This is the shin and foot of a toy spider's leg, hinged on a 4 mm pin between two ears that are 20.4 mm apart and 6.9 mm in radius; 120,000 are needed a year, for dry rooms. Standing, it bears on the upper leg's end face, 7 mm from the pin, 25.5 mm wide and 16.5 mm high above it, and its tip must lie 193 mm from the pin, 45.6° below that face's normal, where the ground may push up with 20 N at a lever of 152 mm. By hand it folds under the upper leg until it lies on that leg's rim, 1 mm below the pin, and 14° remain between them, held anywhere by a rubber sleeve on the pin, 7.5 mm across and 16.5 mm long, that must be squeezed endwise by a tenth, and its foot must take a 3 mm cord to hang the 6 N spider.

The ground's push gives 20 x 152 = 3.0 N m at the knee, so the stop must bear far from the pin. Lower than 10 mm above the pin, this leg's own face falls back by 2°, and only its crown touches.

Two cheeks, 20 mm over their outer faces, fit the ears with 0.2 mm a side and turn on the pin in 4.2 mm holes. They stand 14.8 mm apart, which squeezes the sleeve from 16.5 mm. Ramps of 20° at their lower edges let it in from below, and half-round cradles stop it on the pin's axis. Webs and a rib behind the cheeks keep them from bending inward and back the stop.

The leg is injection moulded in PP, open underneath, with a 2.6 mm wall, a keel and cross webs. It tapers from 25.5 mm wide at the knee to 6.5 mm at the tip, with a swelling halfway. A 4 mm hole, 20 mm from the tip, takes the cord.

The part in build123d (millimetres):

```python
"""Long lower leg."""

import cmath
import functools
import math
from bisect import bisect
from itertools import accumulate
from typing import NamedTuple
from build123d import *

DRAFT = 0.6  # of bosses, ribs and pockets
LEAD_IN = 0.4  # chamfer of the cheeks' outer edges


class Lower(NamedTuple):
    stop_tilt: float  # of the shoulder that bears on the upper leg
    ribbed_to: float
    ring_height: float
    hole_x: float  # hanging hole, or 0; the right front foot needs it, and all four from that mould have it
    rows: list


LOWER_LEGS = {"long": Lower(38, 156, 0.7, 171,
                            [(19, 0, -2.5, 27, 25.5, 21.5, 3.2), (28, 0, -2, 12, 22.5, 15.5, 2.8), (40, 0, -1.5, 2, 19.5, 12.5, 2.6), (58, 0, -1.5, 0, 18.5, 12, 2.6),
                             (79, 0, -1.5, 0, 18.5, 12, 2.6), (93, 0, -2.5, 0, 22.5, 15.5, 2.6), (105, 0, -5.5, 0, 19.5, 13.5, 2.6), (125, 0, -10, 0, 17, 11, 2.6),
                             (149, 0, -16, 0, 15, 9.5, 2.6), (159, 0, -18.5, 0, 16.5, 11, 2.6), (166, 0, -20, 0, 12.5, 9, 2.6), (181, 0, -23.5, 0, 10, 7, 2.6),
                             (191, 0, -25.5, 10, 6.5, 3.5, 2.6)]),
              "short": Lower(43, 135, 0.45, 0,
                             [(21, 0, -2.5, 29, 24, 20.5, 3), (30, 0, -2.5, 13, 19.5, 14, 2.7), (41, 0, -2.5, 2, 17, 12.5, 2.6), (56, 0, -2.5, 0, 16, 11.5, 2.6),
                              (72, 0, -2.5, 0, 16, 11.5, 2.6), (84, 0, -4, 0, 17.5, 14.5, 2.6), (94, 0, -7, 0, 15.5, 12.5, 2.6), (120, 0, -14, 0, 13, 9.5, 2.6),
                              (145, 0, -20, 0, 10.5, 7.5, 2.6), (160, 0, -24, 0, 8, 5.5, 2.6), (169, 0, -26, 10, 4.5, 3, 2.6)])}
SIDE_LEAN = 9  # draft of the legs' flanks
LEG_WALL = 2.6  # the legs are open underneath
RING_PITCH = 4.6
WEB_PITCH, WEB, KEEL = 22, 1.1, 2  # cross webs, and the rib along the middle
KNEE_WIDTH, KNEE_HEIGHT = 25.5, 16.5  # of the stop face, above the pin
STOP_R = 7  # pin to stop face
STOP_FROM, SET_BACK = 10, 2  # only its crown bears; below that the lower leg's face falls back by this angle, clear of the ears
UPPER_RIM, LOWER_RIM = 1, 3  # rims below the pin
FOLDED = 14  # between the rims of a folded leg
EAR_OUT = 14.4
CHEEK_R, CHEEK_OUT, CHEEK_IN, CHEEK_SLOPE = 5.5, 10, 7.4, 10
GUSSET = 3
GUSSET_RISE = 1.2
STOP_WEB = 3
LOWER_WEB = 11
PIN_D = 4
CHEEK_HOLE = PIN_D + 0.2
CRADLE_R, CRADLE_RISE, CRADLE_END = 4, 0.8, 5.2  # a half-round cradle on each cheek stops the rubber sleeve on the pin's axis
GATE_PAD, GATE_PAD_X, GATE_PAD_Z = (3, 2), 17, (-2.9, -0.4)  # a flat on the first ring's rim, where the gate is cut off
RAMP_FROM, RAMP_SLOPE = 2.4, 20  # below the pin, the cheeks open to let it in
FAR = 400
UNDER_RIM = 0.6  # a hollow's arch starts so far below the rim


def tan(degrees):
    return math.tan(math.radians(degrees))


def toward(degrees):
    return cmath.rect(1, math.radians(degrees))


def turned(profile, plane=Plane.XZ):
    """A profile of radius and height, revolved."""
    with BuildPart() as part:
        with BuildSketch(plane):
            with BuildLine():
                Polyline(*profile, close=True)
            make_face()
        revolve(axis=Axis(plane.origin, plane.y_dir))
    return part.part


def post(d, z0, z1, at=(0, 0), draft=DRAFT, lead=0):
    """A round post or hole, d across at z0, that widens toward z1 by its draft. lead chamfers it at z0, or flares it if negative."""
    high, r = abs(z1 - z0), d / 2
    end = [(r - lead, 0), (r + abs(lead) * tan(draft), abs(lead))] if lead else [(r, 0)]
    return turned([(0, 0), *end, (r + high * tan(draft), high), (0, high)], Plane((*at, z0), x_dir=(1, 0, 0), z_dir=(0, z0 - z1, 0)))


def block(wide, long, z0, z1, at=(0, 0), draft=DRAFT):
    """A block or pocket, wide x long at z0, that widens toward z1 by its draft."""
    with BuildPart() as part:
        with BuildSketch(Plane((*at, z0), x_dir=(1, 0, 0), z_dir=(0, 0, z1 - z0))):
            Rectangle(wide, long)
        extrude(amount=abs(z1 - z0), taper=-draft)
    return part.part


def across(points, half=FAR / 2, plane=Plane.XZ):
    """A profile in a vertical plane, run out to both sides."""
    with BuildPart() as part:
        with BuildSketch(plane):
            with BuildLine():
                Polyline(*points, close=True)
            make_face()
        extrude(amount=half, both=True)
    return part.part


def span(rows):
    return sum(math.dist(a[:3], b[:3]) for a, b in zip(rows, rows[1:]))


def row_at(rows, s):
    """The row so far along curves that pass through the given rows and never overshoot them."""
    steps = [math.dist(a[:3], b[:3]) for a, b in zip(rows, rows[1:])]
    ends = [0, *accumulate(steps)]
    rates = [[(v - u) / h for u, v in zip(a, b)] for a, b, h in zip(rows, rows[1:], steps)]
    slopes = [rates[0], *([2 * p * q / (p + q) if p * q > 0 else 0 for p, q in zip(a, b)] for a, b in zip(rates, rates[1:])), rates[-1]]
    k = min(bisect(ends, s), len(steps)) - 1
    t, h = (s - ends[k]) / steps[k], steps[k]
    return [(1 + 2 * t) * (1 - t) ** 2 * a + t * (1 - t) ** 2 * h * p + t * t * (3 - 2 * t) * b + t * t * (t - 1) * h * q
            for a, b, p, q in zip(rows[k], rows[k + 1], slopes[k], slopes[k + 1])]


def blend(rows, count, start=0, end=None):
    """Rows at even steps."""
    end = span(rows) if end is None else end
    return [row_at(rows, start + (end - start) * k / (count - 1)) for k in range(count)]


def oval(angle, fullness):
    """A point of the unit oval."""
    c, s = math.cos(angle), math.sin(angle)
    r = (abs(c) ** fullness + abs(s) ** fullness) ** (-1 / fullness)
    return r * c, r * s


def arch(row, skirt=0, swell=lambda u, v: 0, count=12):
    """A limb's section: an arch on a flat rim. With skirt, its flanks run on so far below the rim."""
    x, y, z, tilt, wide, high, fullness = row

    def point(side, rise):
        spot = complex(x, z) + toward(90 + tilt) * rise
        return spot.real, y + side, spot.imag

    spots = [oval(math.pi * k / count, fullness) for k in range(count + 1)]
    curve = [point(u * (wide / 2 + swell(u, v) - v * high * tan(SIDE_LEAN)), v * (high + swell(u, v))) for u, v in spots]
    feet = [point(side * (wide / 2 + skirt * tan(1)), -skirt) for side in (-1, 1) if skirt]
    corners = [curve[-1], *feet, curve[0]]
    return Wire([Edge.make_spline(curve, parameters=list(range(count + 1))), *(Edge.make_line(a, b) for a, b in zip(corners, corners[1:]))])


def limb(rows, start=0, end=None):
    """A limb's smooth skin, or a stretch of it."""
    end = span(rows) if end is None else end
    return Solid.make_loft([arch(row) for row in blend(rows, round((end - start) / 2.5) + 2, start, end)])


def ringed(rows, start, end, high):
    """A limb's skin with ring wrinkles from start to end, no two of them alike."""
    count = round((end - start) / RING_PITCH)
    creases = [(start + (end - start) * (k + 0.16 * math.sin(2.4 * k) * (k < count)) / count, 2.5 * math.sin(1.1 * k) * (k < count)) for k in range(count + 1)]

    def section(s, lean, swell=lambda u, v: 0):
        x, y, z, tilt, *size = row_at(rows, s)
        return arch((x, y, z, tilt + lean, *size), swell=swell)

    rings = [Solid.make_loft([section(*a), section((a[0] + b[0]) / 2, (a[1] + b[1]) / 2, lambda u, v: high * (0.8 + 0.2 * math.sin(3 * u + 2 * k))), section(*b)])
             for k, (a, b) in enumerate(zip(creases, creases[1:]))]
    return limb(rows, 0, start).fuse(*rings, limb(rows, end), glue=True)


def channel(rows, wall, start=-FAR, past=(0, 0), skirt=1, ruled=False):
    """The room that a wall leaves in a limb, open underneath, from x = start to where the limb gets too thin. past: how far it runs beyond its ends."""
    rows = blend(rows, round(span(rows) / 3) + 2)
    crown = [complex(r[0], r[2]) + toward(90 + r[3]) * r[5] for r in rows]
    inner = []
    for k, (x, y, z, tilt, wide, high, fullness) in enumerate(rows):
        a, b = max(k - 1, 0), min(k + 1, len(rows) - 1)
        way = (crown[b] - crown[a]) / toward(tilt)
        flare = (abs(rows[b][4] - rows[a][4]) / 2 + abs(rows[b][1] - rows[a][1])) / math.dist(rows[a][:3], rows[b][:3])
        wide, high = wide - 2 * wall * math.hypot(1, flare), high - wall * min(abs(way) / way.real, 1.8)
        foot = complex(x, z) - UNDER_RIM * toward(90 + tilt)
        if x >= start and wide > 2.4 and high > 1.2:
            inner.append([foot.real, y, foot.imag, tilt, wide + 2 * UNDER_RIM * tan(SIDE_LEAN), high + UNDER_RIM, fullness])

    def beyond(row, more):
        count = math.ceil(abs(more) / 3)
        steps = [more * k / count * toward(row[3]) for k in range(1, count + 1)]
        return [[row[0] + step.real, row[1], row[2] + step.imag, *row[3:]] for step in steps]

    return Solid.make_loft([arch(row, skirt, count=8) for row in (*beyond(inner[0], -past[0])[::-1], *inner, *beyond(inner[-1], past[1]))], ruled)


def shoulder(lower):
    """The lower end of a lower leg's stop face, from the pin."""
    tilt = toward(lower.stop_tilt)
    return complex((STOP_R + LOWER_RIM * tilt.imag) / tilt.real, -LOWER_RIM)


def land(rise=0):
    """What the upper leg's rim takes of a folded lower leg's shoulder."""
    corners = [complex(along, UPPER_RIM + rise - deep) * toward(-FOLDED) for along, deep in ((0, 0), (30, 0), (30, 8), (0, 8))]
    return across([(corner.real, corner.imag) for corner in corners], 2 * EAR_OUT)


def set_back(lower, more=0):
    """What a lower leg's shoulder lacks under the crown of its stop face."""
    start, down = complex(STOP_R + more, STOP_FROM), toward(SET_BACK - 90)
    corners = [(start + complex(along, -deep) * down) * toward(lower.stop_tilt) for along, deep in ((-1, 0), (30, 0), (30, 3), (-1, 3))]
    return across([(corner.real, corner.imag) for corner in corners], 2 * EAR_OUT)


def lower_rows(lower):
    spot = shoulder(lower)
    drop = -(spot / toward(lower.stop_tilt)).imag
    return [(spot.real, 0, spot.imag, lower.stop_tilt, KNEE_WIDTH, KNEE_HEIGHT + drop, 3.8), *lower.rows]


def cheek_plane(lower):
    way = toward(lower.stop_tilt)
    return Plane((0, 0, 0), x_dir=(way.real, 0, way.imag), z_dir=(0, -1, 0))


def fork_gap(half, z):
    """The room between two ears or cheeks, 2 x half wide at height z."""
    return across([(side * (half - rise * tan(DRAFT)), z + rise) for side, rise in ((1, -FAR / 2), (1, 40), (-1, 40), (-1, -FAR / 2))], FAR, Plane.YZ)


def leg_ribs(rows, first, last):
    """A keel between two values of x, and cross webs at even steps along it."""
    rim = [r for r in blend(rows, round(span(rows))) if first <= r[0] <= last]
    count = max(round(len(rim) / WEB_PITCH), 1)
    places = [rim[(len(rim) - 1) * k // (2 * count)] for k in range(2 * count + 1)]
    section = [(side * (KEEL / 2 + rise * tan(DRAFT)), rise) for side, rise in ((1, -3), (1, 28), (-1, 28), (-1, -3))]
    keel = Solid.make_loft([Wire.make_polygon([(r[0], y, r[2] + rise) for y, rise in section]) for r in places])
    return [keel, *(block(WEB, 2 * EAR_OUT, r[2] - 4, r[2] + 30, (r[0], 0)) for r in places[::2])]


def hanging_hole(lower):
    return post(4, lower.rows[-1][2], 0, (lower.hole_x, 0))


def cheek_gap():
    """The room between a lower leg's cheeks, less the two cradles over the sleeve's ends."""
    with BuildPart() as cradles:
        add(block(4 * CRADLE_END, 2 * EAR_OUT, 0, 2 * KNEE_HEIGHT, (-CRADLE_END, 0)))
        Cylinder(CRADLE_R, 4 * EAR_OUT, rotation=(90, 0, 0), mode=Mode.SUBTRACT)
        add(fork_gap(CHEEK_IN - CRADLE_RISE, 0), mode=Mode.SUBTRACT)
    return fork_gap(CHEEK_IN, 0) - cradles.part


def sleeve_ramps():
    """What the cheeks lack at their lower edges: a funnel that squeezes the sleeve on its way up."""
    slope = [(CHEEK_IN + (depth - RAMP_FROM) * tan(RAMP_SLOPE), -depth) for depth in (RAMP_FROM - 1, CHEEK_R + 1)]
    return across([*slope, *((-y, z) for y, z in slope[::-1])], CHEEK_R + 2, Plane.YZ)


@functools.cache
def make_lower_leg(name):
    """Built about the knee pin, along x."""
    lower = LOWER_LEGS[name]
    rows, plane = lower_rows(lower), cheek_plane(lower)
    root, top = STOP_R + 1, CHEEK_R * toward(90 - CHEEK_SLOPE)
    waist = top.imag - (root - GUSSET - top.real) * tan(CHEEK_SLOPE)
    with BuildPart() as yoke:  # the cheeks run on inside; two webs and a rib keep them from bending inward, and back the stop face
        add(block(2 * LOWER_WEB, 2 * EAR_OUT, -2 * LOWER_RIM, 2 * KNEE_HEIGHT))
        add(cheek_gap(), mode=Mode.SUBTRACT)
        add([block(KEEL, 2 * EAR_OUT, -2 * LOWER_RIM, 2 * KNEE_HEIGHT, (x, 0)) for x in (STOP_WEB, LOWER_WEB)])
        add(block(2 * LOWER_WEB, KEEL, -2 * LOWER_RIM, 2 * KNEE_HEIGHT))
    with BuildPart() as room:
        add(channel(rows, LEG_WALL, past=(3, 0)))
        add(yoke.part, mode=Mode.SUBTRACT)
        add(leg_ribs(rows, 26, lower.ribbed_to), mode=Mode.SUBTRACT)
    with BuildPart() as cheeks:
        with BuildSketch(plane):
            Circle(CHEEK_R)
            Polygon((0, -CHEEK_R), (root, -CHEEK_R), (root, waist + GUSSET_RISE), (root - GUSSET, waist), (top.real, top.imag), align=None)
        extrude(amount=CHEEK_OUT, both=True)
        chamfer(cheeks.faces().filter_by(Plane.XZ).edges(), LEAD_IN)
        with Locations(plane):
            Hole(CHEEK_HOLE / 2, depth=EAR_OUT)
        add([cheek_gap(), sleeve_ramps()], mode=Mode.SUBTRACT)
    with BuildPart() as shin:
        add(ringed(rows, 3, lower.ribbed_to, lower.ring_height))
        add(block(*GATE_PAD, *GATE_PAD_Z, (GATE_PAD_X, shin.part.bounding_box().max.Y - GATE_PAD[1] / 2 + 0.05), -DRAFT))
        add(room.part, mode=Mode.SUBTRACT)
        add([land(), set_back(lower)], mode=Mode.SUBTRACT)
        add(cheeks.part)
        if lower.hole_x:
            add(hanging_hole(lower), mode=Mode.SUBTRACT)
    return shin.part


result = make_lower_leg('long')
```
